On the sloping front of a laboratory pump, this part finishes the control strip and gives the knob a scale; it lies in a recess 45.6 × 135.6 mm and 0.5 mm deep, with 3.3 mm corners. From the recess's centre, going up the slope, a 17 mm knob on a 7 mm bush stands at +48 mm, four keys under a separate 0.2 mm sealing film lie 9 mm to each side at +6.5 and −15 mm, each over an opening of 14.6 × 16.6 mm, and a power rocker sits at −42.5 mm, its body 19.0 × 12.7 mm under a 21 × 15 mm rim. Gloved fingers press the keys 0.3 mm with about 3 N, the panel is wiped with water or 70% ethanol, and the yearly need is 3,000.

PET film stands ethanol, and 0.5 mm of it fills the recess flush, so a cloth finds no step at its edge. It is 45 × 135 mm, which leaves 0.3 mm all round for laying it in.

The keys get windows of 14 × 16 mm instead of being pressed through this sheet. Stiffness goes with the cube of thickness, so the 0.5 mm film would be (0.5 / 0.2)³ = 16 times as stiff as the sealing film below. The webs between windows are at least 4 mm wide and keep the sheet in one piece while it is handled.

The rocker's hole is 19.2 × 12.9 mm, so the switch's rim covers its edge. The 8 mm hole for the bush disappears under the knob.

Twelve scale marks run from 11.5 to 14 mm from the knob's centre, outside its 8.5 mm radius. They are engraved 0.3 mm deep, so wiping cannot take them off. A laser cuts the outline and engraves the marks without a die.

The part in CadQuery (millimetres):

```python
"""Keypad overlay. The origin lies 84 mm down the slope from the film's centre; y runs up the slope, and z = 0 is the underside."""

import cadquery as cq


def pair(x, y):
    return [(x, y), (-x, y)]


FILM = 0.5
KEYPAD = (45, 135)
KEYPAD_S = 84
KEYS = pair(9, 90.5) + pair(9, 69)
KEY = (14, 16)
KNOB_S = 132
TICKS, TICK_R, LINE, ENGRAVED = 12, (11.5, 14), 0.5, 0.3
ROCKER_S = 41.5
ROCKER_HOLE = (19.2, 12.9)

film = (
    cq.Workplane("XY", origin=(0, KEYPAD_S, 0))
    .rect(*KEYPAD)
    .extrude(FILM)
    .edges("|Z")
    .fillet(3)
)
rocker = cq.Workplane("XY").center(0, ROCKER_S).rect(*ROCKER_HOLE).extrude(FILM)
keys = (
    cq.Workplane("XY")
    .pushPoints(KEYS)
    .rect(*KEY)
    .extrude(FILM)
    .edges("|Z")
    .fillet(3)
)
knob = cq.Workplane("XY").center(0, KNOB_S).circle(4).extrude(FILM)
ticks = (
    cq.Workplane("XY", origin=(0, KNOB_S, FILM))
    .polarArray(sum(TICK_R) / 2, 0, 360, TICKS)
    .rect(TICK_R[1] - TICK_R[0], LINE)
    .extrude(-ENGRAVED)
)

result = film.cut(rocker).cut(keys).cut(knob).cut(ticks)
```
